The front half of a robot's body cover, five a year. It hides the frame and wheels, and people will touch it. Heights are above the floor; depth counts forward from the seam plane, where a rear half of mirrored outline meets it.

- Covers a platform of 149 mm radius and 84 mm height, cut flat at ±143 mm, a deck on it that reaches a radius of 140 mm at a height of 93 mm, and a frame that needs 40 mm of depth above 230 mm.
- Outside limits: 175 mm forward and to each side. The head swings above 750 mm.
- The hem must pass a 12.7 mm sill.
- Frame tabs at ±145.3 mm take M4 screws from the sides, 7 mm forward, at heights 102, 288, 489 and 692. Under each screw's head lies a 1 mm steel link, with 14 mm between its holes, that ties this half to the rear one.
- The neck passes the top: 36 mm wide, 15 mm forward.
- Speakers with 35 mm cones at ±85 mm, height 666.
- On the centre line, a camera looks out at height 225.5 and a floor sensor at 236.5.
- No hard mould; light and wipeable.

At five a year and 725 mm tall, the shell is vacuum formed from 3 mm ABS sheet, which leaves about 2.2 mm. Since the rear half mirrors the outline, one tool can form both.

The torso is a slab, 296 mm wide and 48 mm deep. Below it a dome spreads to a skirt of 156 mm radius, which clears the platform by 4.8 mm in front. The flat sides run straight down through the skirt, so the width stays the same down to the hem. The hem ends at 20 mm, 7 mm over the sill.

Forming asks for draft and soft corners. The sides and the top lean by 1 degree, the upright edges have a 22 mm radius that fades into the skirt, and the top edge has 12 mm.

Openings are routed afterwards: two of 39 mm for the speakers, a 12 x 22 mm slot for camera and sensor, and a notch about 43 mm wide and 17 mm deep for the neck. Eight 5.5 mm side holes give the M4 screws 0.75 mm of play each way, for the spread of a formed part.

CAD program (CadQuery, mm):

```python
"""Front shell. The floor is z = 0 and the seam plane y = 0; forward is -y."""

import math
import cadquery as cq

WALL = 2.2
DRAFT = 1
LEAN = math.tan(math.radians(DRAFT))
SEAM = 0.2  # each trimmed rim stands back by this much
BODY_W, EDGE_R = 296, 22  # torso and head share their width and upright edges
TORSO_D, TORSO_TOP, TOP_R, HEM = 96, 745, 12, 20
EDGE_FADE = ((50, 6), (132, EDGE_R))  # height and radius: the upright edges die out into the skirt
SKIRT_R, SKIRT_TOP, SHOULDER_R = 156, 73, 30
DOME_MID, DOME_TOP, BLEND_R = (121, 148), 222, 15
SPEAKER_X, SPEAKER_Z, SPEAKER_HOLE = 85, 666, 39
EYE_Z, EYE_SLOT, EYE_R = 229, (12, 22), 5  # the lower camera
NOTCH_SAW, NOTCH_RUN, NOTCH_D, NOTCH_Z = 20, 25, 17, TORSO_TOP + 4.5  # the neck's notch is routed forward from the seam: cutter, run, depth and height
TORSO_LINKS = (102, 288, 489, 692)
LINK_PITCH = 14
LINK_HOLE = 5.5  # in the shells: it takes up 0.75 each way against the frame


def trim(body, origin, normal):
    """Keep the part of a body on the side of a plane that its normal points to."""
    waste = cq.Workplane(cq.Plane(origin, normal=normal)).rect(3000, 3000).extrude(-3000)
    return body.cut(waste)


def plan(half, depth, radius, z, back=20):
    """A half shell's section at height z: drafted sides, and round edges toward the face."""
    corners = [
        (-half + depth * LEAN, -depth),
        (half - depth * LEAN, -depth),
        (half + back * LEAN, back),
        (-half - back * LEAN, back),
    ]
    sketch = cq.Sketch().polygon([*corners, corners[0]]).vertices("<Y").fillet(radius)
    return sketch.moved(cq.Location(cq.Vector(0, 0, z)))


def dome(inset, foot):
    """The skirt's upright wall and the dome over it."""
    arc = cq.Edge.makeThreePointArc(
        cq.Vector(SKIRT_R, SKIRT_TOP), cq.Vector(*DOME_MID), cq.Vector(TORSO_D / 2, DOME_TOP)
    )
    center, radius = arc.arcCenter(), arc.radius()

    def on(r):
        return r, center.y + math.sqrt((radius - inset) ** 2 - (r - center.x) ** 2)

    rim = SKIRT_R - inset
    # the round shoulder touches the upright wall at its own centre's height
    run = SKIRT_R - SHOULDER_R - center.x
    rise = math.sqrt((radius - SHOULDER_R) ** 2 - run**2)
    shoulder_end = on(center.x + run * (radius - inset) / (radius - SHOULDER_R))
    return (
        cq.Workplane("YZ")
        .moveTo(0, foot)
        .lineTo(rim, foot)
        .lineTo(rim, center.y + rise)
        .tangentArcPoint(shoulder_end, relative=False)
        .threePointArc(on(100), on(10))
        .lineTo(0, on(10)[1])
        .close()
        .revolve(360, (0, 0, 0), (0, 1, 0))
    )


def torso_form(inset=0.0, foot=HEM, back=-SEAM):
    """The torso's front half as a solid, inset from its skin, from the height foot up and back past the seam."""
    half, depth = BODY_W / 2 - inset, TORSO_D / 2 - inset
    rows = ((foot - 10, EDGE_FADE[0][1]), *EDGE_FADE, (TORSO_TOP + 10, EDGE_R))
    sections = [plan(half + 0.3, depth, radius - inset, z) for z, radius in rows]
    bell = dome(inset, foot - 5)

    form = cq.Workplane("XY").placeSketch(*sections).loft(ruled=True)
    form = trim(form, (0, 0, TORSO_TOP - inset), (0, LEAN, -1))
    form = form.faces(">Z").edges("not >Y").fillet(TOP_R - inset)
    skins = form.shells().val(), bell.shells().val()

    def in_crease(edge):
        point = cq.Vertex.makeVertex(*edge.positionAt(0.3).toTuple())
        return edge.Center().z > foot and all(skin.distance(point) < 1e-3 for skin in skins)

    form = trim(form.union(bell), (0, 15, 0), (0, -1, 0))
    form = form.edges().filter(in_crease).fillet(BLEND_R + inset)
    for side in (1, -1):  # the flat sides run down through the skirt
        form = trim(form, (side * half, 0, 0), (-side, LEAN, 0))
    form = trim(form, (0, 0, foot), (0, 0, 1))
    return trim(form, (0, back, 0), (0, -1, 0))


def torso_half():
    """A formed half with its link holes and its half of the neck's opening."""
    links = (
        cq.Workplane("YZ")
        .pushPoints([(-LINK_PITCH / 2, z) for z in TORSO_LINKS])
        .circle(LINK_HOLE / 2)
        .extrude(BODY_W, both=True)
    )
    notch = (
        cq.Workplane("XZ")
        .center(0, NOTCH_Z)
        .slot2D(NOTCH_RUN + NOTCH_SAW, NOTCH_SAW)
        .extrude(NOTCH_D)
    )
    return torso_form().cut(torso_form(WALL, HEM - 1, 1)).cut(links).cut(notch)


speakers = (
    cq.Workplane("XZ")
    .pushPoints([(-SPEAKER_X, SPEAKER_Z), (SPEAKER_X, SPEAKER_Z)])
    .circle(SPEAKER_HOLE / 2)
    .extrude(TORSO_D)
)
eye = (
    cq.Workplane("XZ")
    .center(0, EYE_Z)
    .rect(*EYE_SLOT)
    .extrude(TORSO_D)
    .edges("|Y")
    .fillet(EYE_R)
)

result = torso_half().cut(speakers).cut(eye)
```
